A gearmotor must be held on the deck of a small tracked robot, with a track sprocket overhung on its shaft.

Datum: z up from the deck, y outboard from the motor's mounting face, x 0 at the motor's axis.
- Motor: 37 mm diameter, axis at z 25, lying inboard. Its face has M3 threads every 60 degrees on a 31 mm circle, starting level with the axis.
- Shaft boss: 12 mm diameter, 5.5 mm long, centred at z 32.
- Deck holes for M3: x ±13, y -12 and -25.
- A fixed side plate starts at y 4 near deck level. Turning sprocket parts start at y 6.8.
- Stall torque is 0.45 N m. The track pulls up to 16 N at y 23.5.
- The motor must come off without disturbing the deck.

Indoor use. We need 2,000 a year, two per robot.

Only 6.5 mm lies between the motor's underside and the deck, so the foot must be thin. An angle of 2 mm 5052 leaves 4.5 mm, and an M3 pan head takes 2.4 of that.

The upright stands outboard of the motor's face, from y 0 to 2, and clears the side plate by 2 mm. It is 42 mm wide, with a round top concentric with the motor. Four of the six face threads are used, those at and above the axis, where a key can reach them over the side plate. The boss passes through a 12.3 mm hole.

The track's pull gives 16 N x 23.5 mm = 0.38 N m. At the bend, 42 x 2 mm has a section modulus of 28 mm³, so the stress is about 13 MPa, far below yield. The foot runs 32 mm inboard, 7 mm past the last screws. The part is laser-cut, bent once and anodised.

The part in CadQuery (millimetres):

```python
"""Motor bracket. Foot on z = 0, reaching toward -y; the motor's face bears on y = 0."""

from math import cos, radians, sin
import cadquery as cq

SHEET = 2
BEND_R = 2
M3_CLEAR = 3.4
SPROCKET = (55, 114)
DECK_Z = 82
SHAFT_OFFSET = 7
BOSS_D = 12
FACE_PCD = 31
FACE_SCREWS = [(FACE_PCD / 2 * cos(radians(a)), FACE_PCD / 2 * sin(radians(a))) for a in (0, 60, 120, 180)]
MOTOR_H = SPROCKET[1] - SHAFT_OFFSET - DECK_Z
MOUNT_W = 42
MOUNT_FOOT = 32
MOUNT_SCREWS = [(x, y) for x in (-13, 13) for y in (12, 25)]  # from the gearbox's face

sheet = (
    cq.Workplane("YZ")
    .moveTo(-MOUNT_FOOT, 0)
    .lineTo(-BEND_R, 0)
    .tangentArcPoint((SHEET, BEND_R + SHEET), relative=False)
    .lineTo(SHEET, MOTOR_H)
    .lineTo(0, MOTOR_H)
    .lineTo(0, SHEET + BEND_R)
    .tangentArcPoint((-BEND_R, SHEET), relative=False)
    .lineTo(-MOUNT_FOOT, SHEET)
    .close()
    .extrude(MOUNT_W / 2, both=True)
)

crown = (
    cq.Workplane("XZ")
    .moveTo(-MOUNT_W / 2, MOTOR_H)
    .threePointArc((0, MOTOR_H + MOUNT_W / 2), (MOUNT_W / 2, MOTOR_H))
    .close()
    .extrude(-SHEET)
)

face_holes = (
    cq.Workplane("XZ")
    .pushPoints([(x, MOTOR_H + z) for x, z in FACE_SCREWS])
    .circle(M3_CLEAR / 2)
    .extrude(-SHEET)
)
boss_hole = (
    cq.Workplane("XZ")
    .center(0, MOTOR_H + SHAFT_OFFSET)
    .circle((BOSS_D + 0.3) / 2)
    .extrude(-SHEET)
)
foot_holes = (
    cq.Workplane("XY")
    .pushPoints([(x, -y) for x, y in MOUNT_SCREWS])
    .circle(M3_CLEAR / 2)
    .extrude(SHEET)
)

result = (
    sheet.union(crown)
    .edges("|Z")
    .edges("<Y")
    .fillet(3)
    .cut(face_holes)
    .cut(boss_hole)
    .cut(foot_holes)
)
```
